- Purpose: closes the rear of a motor frame, guides the rear bearing and centres the encoder.
- Datum: the frame's rear end and the axis; rearward is plus.
- Frame: 60 mm square with 10 mm corner reliefs that must stay open; register 57 mm, 1.7 mm deep; M3 threads at (26.5, 16.5) and every 90° on.
- Bearing: 26 x 8 mm, from -2.5 to 5.5 mm. It must slide, pushed forward by a wave washer that wants 1.3 mm behind it. Load 105 N radial, 50 N axial.
- Shaft: 10 mm across up to 6.5 mm, then a 6 mm stub that passes through.
- Stator resin stands up to 2.7 mm, between radii 15.7 and 27.1 mm; below -1.6 mm it comes in to radius 15.1 mm.
- Encoder base: 31 mm bore, sits at 6.5 mm, two M2 screws at (±23.9, 0); it is turned for phasing.
- Encoder cap: M3 screws at (16.5, 26.5) and (-16.5, -26.5), reaching to 0.8 mm.
- 100,000 a year.

Bearing, frame and encoder all have to share one axis in a plate only 6.5 mm thick. A die casting in A380 gives the outline and the hollow; turning then finishes the fits.

The bearing seat reaches from a boss in front of the plate to a floor at 6.8 mm, which leaves the washer its 1.3 mm. That floor lies behind the plate's rear face, so it sits inside the encoder's register: a 30.98 mm ring standing 2 mm out. The floor is 1.7 mm thick, with an 11 mm hole for the stub.

In front, a hollow 3.3 mm deep clears the resin by 0.6 mm and leaves a 3.2 mm plate. The boss wall is only 1.5 mm, because the resin round its front end starts at 15.1 mm radius; 105 N is a light load for it. Spigot and bearing seat are cut from the same side, which keeps them in line.

The part in FreeCAD (millimetres):

```python
"""Rear bracket."""

import math
import FreeCAD as App
import Part
from FreeCAD import Vector

SQUARE = 60
HALF = SQUARE / 2
BRACKET_Z = 73.5
CAP_Z = 80
RELIEF, RELIEF_ROOT, RELIEF_LIP = 10, 5, 2.5
TIE = (26.5, 16.5)  # bracket screws, at 90 degrees pitch
M3_CLEAR = 3.4
STOCK = 0.4  # left on the castings where they are turned
CAST_DRAFT, CORE_DRAFT = 1.5, 3
SPIGOT_PLAY, LEAD_IN = 0.02, 0.3
REAR_BORE = 57
REAR_SPIGOT_D, REAR_SPIGOT_LONG, REAR_SPIGOT_BORE = REAR_BORE - SPIGOT_PLAY, 1.5, 55
REAR_BEARING = (10, 26, 8)  # 6000
REAR_BEARING_Z, WAVE_ROOM = 71, 1.3
WAVE_Z = REAR_BEARING_Z + REAR_BEARING[2]
REAR_BOSS_D, REAR_BOSS_Z, HOLLOW_Z = 29, 70.5, 76.8
BASE_BORE, REGISTER_Z, STUB_HOLE = 31, 82, 11  # the register centres the encoder
REGISTER_D = BASE_BORE - SPIGOT_PLAY
EAR_AT = 23.9
CAP_SCREWS = [(TIE[1], TIE[0]), (-TIE[1], -TIE[0])]
QUARTERS = (0, 90, 180, 270)


def tan(degrees):
    return math.tan(math.radians(degrees))


def polar(r, degrees):
    return r * math.cos(math.radians(degrees)), r * math.sin(math.radians(degrees))


def turned(point, degrees):
    return polar(math.hypot(*point), math.degrees(math.atan2(point[1], point[0])) + degrees)


TIES = [turned(TIE, a) for a in QUARTERS]
EARS = [(EAR_AT, 0), (-EAR_AT, 0)]


def rounded_wire(points, rounds):
    """A closed polygon with some corners rounded. rounds: (corner's index, radius)."""
    corners = [[p] for p in points]
    for k, radius in rounds:
        corner = points[k]
        before = (points[k - 1] - corner).normalize()
        after = (points[(k + 1) % len(points)] - corner).normalize()
        half = before.getAngle(after) / 2
        setback = radius / math.tan(half)
        middle = corner + (before + after).normalize() * (radius / math.sin(half) - radius)
        corners[k] = [corner + before * setback, middle, corner + after * setback]
    edges = []
    for k, corner in enumerate(corners):
        edges.append(Part.LineSegment(corners[k - 1][-1], corner[0]).toShape())
        if len(corner) == 3:
            edges.append(Part.Arc(*corner).toShape())
    return Part.Wire(edges)


def revolved(points, rounds=()):
    """A section (radius, z) revolved about Z. rounds: (corner's index, radius)."""
    section = Part.Face(rounded_wire([Vector(r, 0, z) for r, z in points], rounds))
    return section.revolve(Vector(0, 0, 0), Vector(0, 0, 1), 360)


def body_outline(z, inset=0.0):
    """The square with its four corner reliefs, which give a key room at the mounting bolts."""
    side, relief = HALF - inset, HALF - RELIEF - inset
    points, rounds = [], []
    for a in QUARTERS:
        for point, radius in [
            ((side, relief), RELIEF_LIP - inset),
            ((relief, relief), RELIEF_ROOT + inset),
            ((relief, side), RELIEF_LIP - inset),
        ]:
            rounds.append((len(points), radius))
            points.append(Vector(*turned(point, a), z))
    return rounded_wire(points, rounds)


def bracket_casting():
    """The rear bracket as it leaves the die, which parts at its front face. z = 0 is its seat on the frame."""
    back, hollow, boss_end, register = (z - BRACKET_Z for z in (CAP_Z, HOLLOW_Z, REAR_BOSS_Z, REGISTER_Z))
    spigot, inner, boss = REAR_SPIGOT_D / 2 + STOCK, REAR_SPIGOT_BORE / 2, REAR_BOSS_D / 2
    seat, floor, hole = REAR_BEARING[1] / 2 - STOCK, WAVE_Z + WAVE_ROOM - BRACKET_Z - STOCK, STUB_HOLE / 2
    hub = [
        (hole, floor), (seat - (floor - boss_end) * tan(CORE_DRAFT), floor), (seat, boss_end), (boss, boss_end), (boss + 0.7, hollow),
        (inner - 0.1, hollow), (inner, -REAR_SPIGOT_LONG), (spigot, -REAR_SPIGOT_LONG), (spigot + 0.1, -STOCK), (spigot + 0.1, back + STOCK),
        (REGISTER_D / 2 + STOCK + 0.1, back + STOCK), (REGISTER_D / 2 + STOCK, register), (hole + 0.2, register)]
    height = back + 2 * STOCK
    body = Part.makeLoft([body_outline(-STOCK), body_outline(back + STOCK, height * tan(CAST_DRAFT))], True, True)
    body = body.cut(Part.makeCylinder(spigot - 1, height, Vector(0, 0, -STOCK)))
    return body.fuse(revolved(hub, [(1, 0.8), (4, 0.8), (5, 0.6)])).removeSplitter()


back, boss_end, register, floor = (z - BRACKET_Z for z in (CAP_Z, REAR_BOSS_Z, REGISTER_Z, WAVE_Z + WAVE_ROOM))
spigot, spigot_end, seat, ring = REAR_SPIGOT_D / 2, -REAR_SPIGOT_LONG, REAR_BEARING[1] / 2, REGISTER_D / 2
bracket = bracket_casting()
# Seat on the frame, spigot and bearing seat
bracket = bracket.cut(revolved([(spigot - LEAD_IN, spigot_end), (spigot, spigot_end + LEAD_IN), (spigot, 0), (SQUARE, 0), (SQUARE, spigot_end)]))
bracket = bracket.cut(revolved([(0, boss_end), (seat + 0.5, boss_end), (seat, boss_end + 0.5), (seat, floor), (0, floor)]))
# Rear face and the encoder's register
bracket = bracket.cut(revolved([(ring - 0.4, register), (ring, register - 0.4), (ring, back), (SQUARE, back), (SQUARE, register)]))

through = register - spigot_end
holes = [Part.makeCylinder(M3_CLEAR / 2, through, Vector(x, y, spigot_end)) for x, y in TIES]
holes += [Part.makeCylinder(3 / 2, through, Vector(x, y, spigot_end)) for x, y in CAP_SCREWS]
ear_depth = CAP_Z - HOLLOW_Z + 1
holes += [Part.makeCylinder(2 / 2, ear_depth, Vector(x, y, back - ear_depth)) for x, y in EARS]

result = bracket.cut(holes).removeSplitter()
Part.show(result)
```
